- 3,000 a year, for the wheel suspension of an indoor robot.
- It centres the lower end of a coil spring on a swinging aluminium arm and keeps the spring off the metal.
- Arm: bore 22 mm across and 6 deep, then 18 mm right through; flat rim, 30 mm wide.
- Spring: 38 mm outside, 3.2 mm wire, pressing with 74 N at mid travel and 117 N at most.
- A fixed upright rod, 10 mm, runs through the middle without touching. The arm swings 5.7 degrees each way about a pivot 177 mm ahead of the rod and 19 mm below the rim.
- At the top of the swing a rubber ring, 25 mm across, lands on the seat with up to 250 N. At mid travel it must be 18 mm above a face 6 mm over the rim.
- Indoor dust and some mop water; no grease.

A round, stepped sleeve with a through bore is a plain turning job from 40 mm bar. Acetal suits it: it runs dry, ignores water and stops the steel spring from fretting on aluminium.

The lower spigot is 22.08 mm for a light press in the arm's 22 mm bore. It is 5.5 long in a 6 mm bore, so the flange seats on the rim and not on the bottom. The flange is 38 mm across, like the spring, and 2 thick. Above it a 31 mm spigot, 4 high, sits inside the coils with 0.3 mm all round.

The 18 mm bore is set by the swing. At the seat's top, 25 above the pivot, the rod moves 177 × (1 − cos 5.7°) + 25 × sin 5.7° = 3.4 mm off centre, and the bore allows 4. Lying flat, the rubber would meet a ring from 18 to 25 mm, 236 mm². But the seat is tilted by 5.7 degrees when it lands, so its rear bears first. On half that area, 118 mm², 250 N presses with about 2 MPa, which acetal bears easily.

The model, in CadQuery:

```python
"""Spring seat, upright as fitted. z = 0 is the lower end of the spigot in the arm; the arm's rim lies at z = 5.5."""

import cadquery as cq

SPRING_D = 38
SEAT_D, SEAT_FLANGE, SEAT_BORE, SEAT_PILOT, SEAT_SPIGOT = SPRING_D, 2, 18, (22, 6), (31, 4)

result = (
    cq.Workplane("XY")
    .circle((SEAT_PILOT[0] + 0.08) / 2)
    .extrude(SEAT_PILOT[1] - 0.5)
    .faces(">Z")
    .workplane()
    .circle(SEAT_D / 2)
    .extrude(SEAT_FLANGE)
    .faces(">Z")
    .workplane()
    .circle(SEAT_SPIGOT[0] / 2)
    .extrude(SEAT_SPIGOT[1])
    .faces("<Z or >Z")
    .edges()
    .chamfer(0.5)
    .faces(">Z")
    .workplane()
    .hole(SEAT_BORE)
)
```
